Needed: 1,500 a year of a piece that holds a rubber lead seal in its seat, inside the end of a drone's arm tube.
- Datum: the seal's axis, on the flat metal face round the seat.
- The seal is 18 mm across and stands 0.6 mm proud of the face; it must be pressed flush.
- A rubber neck of 13.8 mm, 3 mm long from the face, carries three leads through the middle.
- Two M3 threads lie in the face at 13 mm either side of the axis.
- The tube round it has a 37 mm bore.
- A tug on the leads pushes the seal outward with up to 50 N.
- Damp air; the piece must not cut the leads.

A flat plate does this job, so it is laser cut from 2 mm 5052-H32 sheet, which resists damp without a coating. Tumbling takes off the sharp edges near the leads.

The 14 mm hole passes the seal's neck and leaves a ring 2 mm wide to press on the 18 mm rubber. Two 3.4 mm holes take the M3 screws.

The outline is a slot shape, 35 × 21 mm, which leaves 1 mm to the tube's bore at each end. Beside the middle hole two bands of 3.5 mm remain. A 50 N tug across the 26 mm between screws bends them with 50 × 26 / 4 = 325 N mm. Their section modulus is 4.7 mm³, so they see about 70 MPa, well below the sheet's yield. The rubber's own pressure comes on top.

The part in build123d (millimetres):

```python
"""Cable clamp. Shuts the seal in its seat and squeezes it onto the leads, which takes their pull."""

import functools
from build123d import *

CLEAR = {2: 2.4, 2.5: 2.9, 3: 3.4, 4: 4.5, 5: 5.5}  # clearance holes
GLAND_L, GLAND_W, GLAND_T, GLAND_BORE, GLAND_SCREW_Y = 35, 21, 2, 14, 13  # the cable clamp, inside the tube's end
GLAND_SPOTS = [(side * GLAND_SCREW_Y, 0) for side in (1, -1)]


@functools.cache
def gland_outline():
    with BuildSketch() as plan:
        SlotOverall(GLAND_L, GLAND_W)
        Circle(GLAND_BORE / 2, mode=Mode.SUBTRACT)
        with Locations(*GLAND_SPOTS):
            Circle(CLEAR[3] / 2, mode=Mode.SUBTRACT)
    return plan.sketch


with BuildPart() as clamp:
    extrude(gland_outline(), GLAND_T)

result = clamp.part
```
